- Tool-side body of a pneumatic robot tool changer. Datum: mating face z = 0, body toward −z.
- Tool behind: four M4 cap screws at 45° on a 44.5 mm circle, 28 mm spigot 3 mm high, 4 mm dowel 18 mm out at 90°.
- Catch ring, 42.47 × 6 mm, flush in front: four M3×12 screws from behind, 36 mm circle from −20°; 3×10 dowel 16.5 mm out at 270°, top at z −0.2.
- Entering from the front: 21.2 mm boss and its cam, to z −12.4; two pins to z −9, 4 mm thick at the face and 3.2 mm at the ring's back, 33 mm circle, 4° and 182°.
- Six rubber cones, 6 mm wide, 1.5 high, 50 mm circle: −15, 5, 25, 155, 175, 195°. Each feeds an M5 fitting, 9.5 mm wide.
- Signal module against y = 25.5: lugs 5.8 × 3.5 × 4 mm at x ±6.25, top z −7, M2 screws at y 23.5.
- Pull 1.5 kN, twist 26.5 N m, air 0.7 MPa.
- Within 70 mm diameter, 18 mm thick. 800 a year.

The body carries the ring's pull and six air lines, and it rides on the robot, so it is 6061-T6, turned from bar and then milled and anodised. The ring's 42.5 mm seat and the 28 mm pilot bore are cut in one chucking to keep the tool on the ring's axis.

Thickness is 16 mm: the cam reaches 12.4 mm deep and the tool's spigot 3 mm from behind, which leaves 0.6 mm. The ring screws sit in 3.3 mm counterbores and clamp through 6.7 mm of aluminium, with 5.3 mm of thread left for the ring.

Each air line is a 3 mm drilling from a 90° seat, 6.2 mm wide, to an M5 port 8 mm behind the face. A 9.5 mm spot face gives the fitting a flat seat on the round rim. The disc is 60 mm across with flats at 51 mm; the module sits on one flat, with pockets for its lugs. The other flat has the same pockets.

The model, in CadQuery:

```python
"""Tool body."""

from math import cos, radians, sin, tan
import cadquery as cq

BODY_D, FLATS = 60, 51
TOOL_T = 16
EDGE = 0.3  # edge break and lead-in
MOUNT_PCD, MOUNT_ANGLE = 44.5, 45
TOOL_BOLT_D, TOOL_BOLT_CB, TOOL_BOLT_DEPTH = 4.5, 7.5, 7  # for ISO 4762 M4, with a plain or a knurled head
TOOL_DOWEL_D, TOOL_DOWEL_Y, TOOL_DOWEL_DEPTH, TOOL_DOWEL_DRILL_D, TOOL_DOWEL_DRILL = 4, 18, 6, 3.8, 7  # H7, for an ISO 2338 pin in the tool
TOOL_BORE = 28  # H8, also the tool's pilot
INNER_PCD = 33  # locating pins and the ring's dowel
DOWEL_D = 3
DOWEL_L = 10
DOWEL_SUNK = 0.2
DOWEL_PRESS = 0.02
DOWEL_DRILL_D = 2.8
DOWEL_DRILL = 11.3
TAP_DRILL = {1.6: 1.25, 2: 1.6, 2.5: 2.05, 3: 2.5, 4: 3.3, 5: 4.2, 10: 9}
POINT = 140  # drill points
AIR_PCD, AIR_FIRST, AIR_STEP, AIR_D = 50, -15, 20, 3
AIR_ANGLES = [a for k in range(3) for a in (AIR_FIRST + k * AIR_STEP, 180 - AIR_FIRST - k * AIR_STEP)]
PORT_M, PORT_THREAD, PORT_DRILL = 5, 6.1, 7.3  # ISO 16030 M5 x 0.8 for push-in fittings: 4.5 of full thread and a bottoming tap's lead
SPOT_D, SPOT_R = 9.5, 29.4
TOOL_PORT_Z = -8
AIR_PAST = 1.5  # the axial drilling runs past the port's axis
SEAT_D = 6.2  # 90 degree seat
CAGE_SCREW_ANGLE = 20
PIN_ANGLES = (-2, 176)  # 2 degrees off opposite, so that a tool plate turned half round stops 6 mm short of the face
RING_D = 42.5
RING_T = 6
RING_SCREW_PCD = 36
RING_SCREW_SEAT = -12.7
M3_HOLE = 3.4
M3_CB = 6
PIN_ROOM_D, PIN_ROOM_DEPTH = 3.5, 9.5
LUG_X, LUG_Y, LUG_M = 6.25, 23.5, 2
LUG_W = 6
LUG_L = 4
LUG_R = 1.6
LEDGE_Z = -7
LUG_END_PLAY = 0.2


def polar(d, angle):
    return d / 2 * cos(radians(angle)), d / 2 * sin(radians(angle))


def circle_of(d, first, count=4):
    return [polar(d, first + k * 360 / count) for k in range(count)]


MOUNTS = circle_of(MOUNT_PCD, MOUNT_ANGLE)
AIR_LINES = [polar(AIR_PCD, a) for a in AIR_ANGLES]
RING_SCREWS = circle_of(RING_SCREW_PCD, -CAGE_SCREW_ANGLE)
PIN_HOLES = [polar(INNER_PCD, 180 - a) for a in PIN_ANGLES]
DOWEL = (0, -INNER_PCD / 2)
TOOL_DOWEL = (0, TOOL_DOWEL_Y)
LUGS = [(-LUG_X, LUG_Y), (LUG_X, LUG_Y)]


def radial(angle, r, z):
    """A plane that looks outward at this angle."""
    return cq.Plane(origin=(*polar(2 * r, angle), z), xDir=(0, 0, 1), normal=(*polar(2, angle), 0))


def turned(points):
    """A turned piece, from (radius, z) corners."""
    return cq.Workplane("XZ").polyline(points).close().revolve(360, (0, 0, 0), (0, 1, 0))


def blind_hole(d, depth, wider=None, wider_depth=0):
    """What a drill, and a tap or reamer after it, take out below z = 0."""
    mouth = [(wider / 2 + EDGE, 0), (wider / 2, -EDGE), (wider / 2, -wider_depth), (d / 2, -wider_depth)] if wider else [(d / 2, 0)]
    return turned([(0, 0), *mouth, (d / 2, -depth), (0, -depth - d / 2 / tan(radians(POINT / 2)))])


def tapped_hole(m, thread_depth, depth):
    return blind_hole(TAP_DRILL[m], depth, m, thread_depth)


def dowel_seat(floor):
    """The reamed hole for a dowel, in a recess whose floor lies this deep."""
    return blind_hole(DOWEL_DRILL_D, DOWEL_DRILL - floor, DOWEL_D - DOWEL_PRESS, DOWEL_SUNK + DOWEL_L - floor)


def plate_blank(thickness, port_z, module_sides):
    """The disc with two flats, six air ports, and pockets for a module's lugs."""
    port = tapped_hole(PORT_M, PORT_THREAD, PORT_DRILL)
    airway = blind_hole(AIR_D, AIR_PAST - port_z)
    plate = (
        cq.Workplane("XY")
        .circle(BODY_D / 2)
        .extrude(-thickness)
        .intersect(cq.Workplane("XY").rect(BODY_D + 2, FLATS).extrude(-thickness))
        .faces("|Z")
        .edges()
        .chamfer(EDGE)
    )
    for a in AIR_ANGLES:
        plane = radial(a, SPOT_R, port_z)
        spot = cq.Workplane(plane).circle(SPOT_D / 2).extrude(BODY_D / 2 - SPOT_R + 1)
        plate = plate.cut(spot).cut(port.val().moved(plane.location))
    for x, y in AIR_LINES:
        plate = plate.cut(airway.translate((x, y, 0)))
    for side in module_sides:
        pockets = (
            cq.Workplane("XZ", origin=(0, side * FLATS / 2, 0))
            .pushPoints([(x, LEDGE_Z - thickness / 2) for x, _ in LUGS])
            .rect(LUG_W, thickness)
            .extrude(side * (LUG_L + LUG_END_PLAY))
            .edges("|Y")
            .fillet(LUG_R)
        )
        plate = plate.cut(pockets).pushPoints([(x, side * y) for x, y in LUGS]).hole(LUG_M, -LEDGE_Z + 1)
    return plate


blank = plate_blank(TOOL_T, TOOL_PORT_Z, [1, -1])
dowel_hole = dowel_seat(RING_T)
pin_room = blind_hole(PIN_ROOM_D, PIN_ROOM_DEPTH)
tool_dowel_hole = blind_hole(TOOL_DOWEL_DRILL_D, TOOL_DOWEL_DRILL, TOOL_DOWEL_D, TOOL_DOWEL_DEPTH)
bore = turned([(0, 0), (RING_D / 2 + EDGE, 0), (RING_D / 2, -EDGE), (RING_D / 2, -RING_T), (TOOL_BORE / 2, -RING_T),
               (TOOL_BORE / 2, EDGE - TOOL_T), (TOOL_BORE / 2 + EDGE, -TOOL_T), (0, -TOOL_T)])
body = (
    blank.cut(bore)
    .pushPoints(MOUNTS)
    .cboreHole(TOOL_BOLT_D, TOOL_BOLT_CB, TOOL_BOLT_DEPTH)
    .pushPoints(AIR_LINES)
    .cskHole(AIR_D, SEAT_D, 90, SEAT_D / 2)
    .cut(dowel_hole.translate((*DOWEL, -RING_T)))
)
for x, y in PIN_HOLES:
    body = body.cut(pin_room.translate((x, y, 0)))
body = (
    body.copyWorkplane(cq.Workplane("XY", origin=(0, 0, -TOOL_T)))
    .pushPoints(RING_SCREWS)
    .circle(M3_CB / 2)
    .cutBlind(TOOL_T + RING_SCREW_SEAT)
    .pushPoints(RING_SCREWS)
    .circle(M3_HOLE / 2)
    .cutBlind(TOOL_T)
    .cut(tool_dowel_hole.rotate((0, 0, 0), (1, 0, 0), 180).translate((*TOOL_DOWEL, -TOOL_T)))
)

result = body
```
